The manipulator's column rises and falls beside a hanging cable chain, and this piece holds the chain's moving end. Measure from the column's flat side, which is 5 mm steel sheet. The chain is 140 mm wide, with its middle 142 mm out from that side. Its end lies flat against a vertical plane square to the side and takes two M6 screws, 87 and 197 mm out. The column's side continues 98 mm behind that plane. A fixed bracket passes 19 mm behind the plane, from 54 to 176 mm out, so keep clear of it. Chain and leads weigh up to 6 kg, and an emergency stop adds half their weight again. Oil mist; 60 a year.

With 6 kg and half as much again, about 90 N hangs 142 mm from the column. I use an L of 6 mm S235, laser-cut and bent once, so the column's sheet can take it by welding.

The long leg stands on edge, 60 mm high. Its bending stress is 90 × 142 / 3,600 = 4 MPa, so strength is no worry. Laid flat, the same strip would be ten times weaker.

At 6 mm it leaves 13 mm to the passing bracket. That is also why there is no rib behind it. The short leg runs 50 mm along the column, inboard of the bracket's path, and gives the weld its length.

The leg ends level with the chain's outer edge. Two M6 threads are tapped straight into the plate, so nobody has to hold nuts behind the chain.

CAD program (FreeCAD, mm):

```python
"""Chain arm. The column's side is at y = 195, and y runs outward from it. The chain lies against the plane x = -257;
behind that plane is toward +x. Z is up, and the arm's lower edge is at z = -440."""

import math
import FreeCAD as App
import Part
from FreeCAD import Vector

RAIL_35_TOTAL = 48
PAD_SEAT = 15
LIFT_CHAIN_WIDTH = 140
LIFT_CHAIN_HEIGHT = 86
LIFT_CHAIN_RADIUS = 186
CHAIN_SCREWS = 110
LIFT_CHAIN_Y = 337
LIFT_CHAIN_END_Z = -440
CHAIN_FIX = 30
CARRIAGE_BACK = -PAD_SEAT - RAIL_35_TOTAL
CHAIN_PLATE_T = 6
CHAIN_PLATE_R = 8
CHAIN_PLATE_BACK = CARRIAGE_BACK + CHAIN_PLATE_T
COLUMN_W = 390
LIFT_CHAIN_LEG_X = CHAIN_PLATE_BACK - 2 * (LIFT_CHAIN_RADIUS - LIFT_CHAIN_HEIGHT)


def folded(line, thickness, radius):
    """The section of a sheet with one square bend, from its end along y to its end along +x."""
    start, corner, end = line
    along_x = Vector(thickness, 0, 0)
    along_y = Vector(0, thickness, 0)
    center = corner + Vector(thickness + radius, thickness + radius, 0)

    def bend(r):
        middle = r * math.sqrt(0.5)
        return Part.Arc(center - Vector(r, 0, 0), center - Vector(middle, middle, 0), center - Vector(0, r, 0)).toShape()

    outer = bend(radius + thickness)
    inner = bend(radius)
    return Part.Face(Part.Wire([
        Part.makeLine(start, center - Vector(radius + thickness, 0, 0)),
        outer,
        Part.makeLine(center - Vector(0, radius + thickness, 0), end),
        Part.makeLine(end, end + along_y),
        Part.makeLine(end + along_y, center - Vector(0, radius, 0)),
        inner,
        Part.makeLine(center - Vector(radius, 0, 0), start + along_x),
        Part.makeLine(start + along_x, start),
    ]))


line = [
    Vector(LIFT_CHAIN_LEG_X, LIFT_CHAIN_Y + LIFT_CHAIN_WIDTH / 2, LIFT_CHAIN_END_Z),
    Vector(LIFT_CHAIN_LEG_X, COLUMN_W / 2, LIFT_CHAIN_END_Z),
    Vector(LIFT_CHAIN_LEG_X + 50, COLUMN_W / 2, LIFT_CHAIN_END_Z),
]
arm = folded(line, CHAIN_PLATE_T, CHAIN_PLATE_R).extrude(Vector(0, 0, 2 * CHAIN_FIX))
for y in (LIFT_CHAIN_Y - CHAIN_SCREWS / 2, LIFT_CHAIN_Y + CHAIN_SCREWS / 2):
    point = Vector(LIFT_CHAIN_LEG_X, y, LIFT_CHAIN_END_Z + CHAIN_FIX)
    arm = arm.cut(Part.makeCylinder(6 / 2, CHAIN_PLATE_T, point, Vector(1, 0, 0)))

result = arm
Part.show(result)
```
